Each drive wheel of our indoor robot hangs on a carrier that slides on two upright 10 mm rods. A coil spring round each rod pushes the carrier down from a flat deck above. We need the piece that seats this spring, keeps it straight and stops the carrier's rise.

Measured down from the deck's underside:
- The carrier's flat top is at 76 mm at rest and must stop at 66 mm. It has an 11 mm hole round the rod.
- The spring is 19 mm outside and 15 mm inside, 88 mm long when free. It must be 73 mm long at rest.

The spring presses with 38 N at rest and 64 N at the stop. If the robot tips onto one wheel, the stop takes another 91 N. The place is dry, and nobody will grease it. We build 200 robots a year with four each.

The spring's fitted length and the carrier's stop settle the two lengths. A flange 3 mm thick leaves 73 mm for the spring, and the sleeve ends 66 mm below the deck.

The flange is 22 mm across, so the 19 mm spring sits wholly on it. The sleeve is 14 mm outside, 0.5 mm a side inside the coils. A spring five times as long as its mean diameter could otherwise bow against the rod. The 10.2 mm bore slips over the rod and leaves a wall of 1.9 mm.

I turn it from acetal rod, which slides dry against spring and rod. Flange, sleeve and bore come from one chucking before the piece is parted off. A 0.5 mm chamfer at the lower end leads it into the spring.

At the stop, the end bears on the carrier between 11 and 13 mm diameter, or 38 mm². The 91 N give 2.4 MPa, which acetal carries easily.

The model, in FreeCAD:

```python
"""Spring guide. Seats the spring under the deck, keeps it straight, and is the upper stop."""

import FreeCAD as App
import Part
from FreeCAD import Vector

WALL = 3  # of the robot's skirt, whose floor lies under the bottom plate
SKIRT_Z = 38
PLATE_Z = SKIRT_Z + WALL
PLATE_T = 5  # of the bottom plate, on which the rods stand
PLATE_TOP = PLATE_Z + PLATE_T
PILLAR_L = 148
DECK_Z = PLATE_TOP + PILLAR_L
TRAVEL = 10
CARRIER_H = 58
BUFFER_T = 4
CARRIER_Z = PLATE_TOP + BUFFER_T + TRAVEL
CARRIER_TOP = CARRIER_Z + CARRIER_H
GUIDE_D = 14
GUIDE_FLANGE = (22, 3)
GUIDE_L = DECK_Z - CARRIER_TOP - TRAVEL
GUIDE_BORE = 10.2

guide = Part.makeCylinder(GUIDE_D / 2, GUIDE_L, Vector(0, 0, -GUIDE_L))
bottom = [e for e in guide.Edges if abs(e.CenterOfMass.z + GUIDE_L) < 1e-4]
guide = guide.makeChamfer(0.5, bottom)
flange = Part.makeCylinder(GUIDE_FLANGE[0] / 2, GUIDE_FLANGE[1], Vector(0, 0, -GUIDE_FLANGE[1]))
guide = guide.fuse(flange).removeSplitter()
guide = guide.cut(Part.makeCylinder(GUIDE_BORE / 2, GUIDE_L, Vector(0, 0, -GUIDE_L)))

result = guide.removeSplitter()
Part.show(result)
```
